- Job: carries one motor of a quadcopter out from the body. Two an aircraft, 2,000 a year.
- Datum: the aircraft's vertical centre line; distances run along the arm.
- Root: lies between two 2 mm plates, 10 mm apart, which end at 71 mm. Both have holes for 4 mm dowels at 34 and 55 mm and for M4 screws at 46 and 64 mm. A 9 mm washer between the plates is centred at 21.6 mm.
- Motor: axis at 327.5 mm; four M4 screws on a 30 mm circle, at 45° to the arm; foot 38 mm and bell 50 mm across. A turning screw head with a 10 mm washer reaches 3.3 mm below the motor's seat.
- Brace: under the arm, one M3 screw at 219.7 mm.
- A plug 20.5 mm wide is tied on top at 99 mm.
- Load: 64 N upward at the motor, up to 1.6 N m about its axis.
- Every gram costs payload. Outdoors, with knocks on landing.

The arm is a cantilever, so the section follows the moment. I rout it from 10 mm 7075-T6, with pockets and reamed holes cut from below in one set-up. The top stays flat for the plug, and 22 mm of width supports it.

The pockets start at 75 mm, where the moment is 64 x 253 = 16.2 N m. Two 4.5 mm webs and a 1.5 mm skin give about 180 mm³, so 90 MPa. The webs thin to 1.6 mm toward the motor. Diagonal 1.2 mm ribs keep the open section from twisting, and an 8.2 mm bridge stays solid for the brace screw.

The root narrows to 12 mm as its moment falls, and starts at 27 mm, clear of the washer. Dowel holes of 3.98 mm hold the dowels by a press fit.

The pad keeps its full 10 mm at the motor screws and thins to 2.5 mm between them. A 14 mm hole clears the turning washer. A horn at one corner is a bumper for the bell.

The part in CadQuery (millimetres):

```python
"""Arm. Front right and rear left, looking toward the nose; origin under the aircraft's centre."""

import math
import cadquery as cq

MOTOR_X, MOTOR_Y = 237, 226
ARM_REACH = math.hypot(MOTOR_X, MOTOR_Y)
M3_HOLE = 3.2
M4_HOLE = 4.2
HOLE_LEAD = 0.3
ARM_W, ARM_T, ARM_ROOT = 22, 10, 27
ROOT_W, ROOT_TAPER_TO = 12, 62  # the root narrows between the plates as its moment falls
PAD_R, PAD_HOLE, MOTOR_PCD = 19, 14, 30  # 30 mm M4 motor pattern
HORN, HORN_R = [(-14, 0), (-10, 16), (21, 20), (18, 0)], 3  # bumper on the motor pad
ARM_SKIN, ARM_WEBS, ARM_RIB, POCKET_CORNER = 1.5, (4.5, 1.6), 1.2, 2.8  # the webs taper from root to pad
TRUSS_FROM, TRUSS_TO, BRACE_BRIDGE, DIAGONALS = 74, 307, 7, (6, 4)  # inside and outside the brace
PAD_SKIN, PAD_RECESS, PAD_LOBE, PAD_LOBE_AT = 2.5, 21, 12, 11.5  # under the motor, between its screws
ROOT_SCREWS, ROOT_DOWELS = (46, 64), (34, 55)  # from the centre, along the arm
DOWEL_D = 4
DOWEL_PRESS = 0.02
DOWEL_PLAY = 0.03
BRACE_X = 159
BRACE_AT = ARM_REACH * BRACE_X / MOTOR_X


def polar(r, angle):
    return r * math.cos(math.radians(angle)), r * math.sin(math.radians(angle))


MOTOR_HOLES = [polar(MOTOR_PCD / 2, 45 + 90 * k) for k in range(4)]


def dowel_mouths(part):
    """The rims of the dowel holes on the underside."""
    rims = part.faces("<Z").edges("%CIRCLE")
    return rims.filter(lambda rim: abs(2 * rim.radius() - DOWEL_D) < 2 * DOWEL_PLAY)


def truss_pockets():
    """Triangles between two tapering webs and a zigzag rib; a bridge is left for the brace's screw"""
    def node(s, side):
        web = ARM_WEBS[0] + (ARM_WEBS[1] - ARM_WEBS[0]) * (s - TRUSS_FROM) / (TRUSS_TO - TRUSS_FROM)
        return s, side * (ARM_W / 2 - web + ARM_RIB / 2)

    fields = [(TRUSS_FROM, BRACE_AT - BRACE_BRIDGE / 2), (BRACE_AT + BRACE_BRIDGE / 2, TRUSS_TO)]
    pockets = []
    for (start, end), count in zip(fields, DIAGONALS):
        stations = [start, *[start + (end - start) * k / count for k in range(count + 1)], end]
        nodes = [node(s, (-1) ** k) for k, s in enumerate(stations)]
        for k in range(count + 1):
            pockets.append(
                cq.Workplane("XY")
                .polyline(nodes[k:k + 3][::(-1) ** k]).close()
                .offset2D(-ARM_RIB / 2, "intersection")
                .extrude(ARM_T - ARM_SKIN)
                .edges("|Z").fillet(POCKET_CORNER)
            )
    return pockets


PAD_RECESSES = [(0, 0, PAD_RECESS), *[(*polar(PAD_LOBE_AT, 90 * k), PAD_LOBE) for k in range(4)]]

side = [(ARM_ROOT, ROOT_W / 2), (ROOT_TAPER_TO, ARM_W / 2), (ARM_REACH, ARM_W / 2)]
beam = (
    cq.Workplane("XY")
    .polyline([(s, -y) for s, y in side] + side[::-1]).close()
    .extrude(ARM_T)
    .edges("|Z").edges("<X").fillet(ROOT_W / 2)
)
pad = (
    cq.Workplane("XY", origin=(ARM_REACH, 0, 0))
    .circle(PAD_R).extrude(ARM_T)
    .polyline(HORN).close().extrude(ARM_T)
)

arm = beam.union(pad)
arm = (
    arm.edges("|Z")
    .filter(lambda e: ARM_REACH - PAD_R < e.Center().x < ARM_REACH - PAD_R / 2)
    .fillet(ARM_W / 2)
)
arm = (
    arm.edges("|Z")
    .filter(lambda e: e.Center().x > ARM_REACH + PAD_R / 2 and e.Center().y > 1)
    .fillet(HORN_R)
)
arm = (
    arm.faces(">Z").workplane(origin=(0, 0, 0))
    .pushPoints([(ARM_REACH, 0)]).hole(PAD_HOLE)
    .pushPoints([(ARM_REACH + x, y) for x, y in MOTOR_HOLES]).hole(M4_HOLE)
    .pushPoints([(s, 0) for s in ROOT_SCREWS]).hole(M4_HOLE)
    .pushPoints([(s, 0) for s in ROOT_DOWELS]).hole(DOWEL_D - DOWEL_PRESS)
    .pushPoints([(BRACE_AT, 0)]).hole(M3_HOLE)
)
arm = dowel_mouths(arm).chamfer(HOLE_LEAD)

for pocket in truss_pockets():
    arm = arm.cut(pocket)
for x, y, d in PAD_RECESSES:
    arm = arm.cut(
        cq.Workplane("XY", origin=(ARM_REACH + x, y, 0)).circle(d / 2).extrude(ARM_T - PAD_SKIN)
    )

result = arm
```
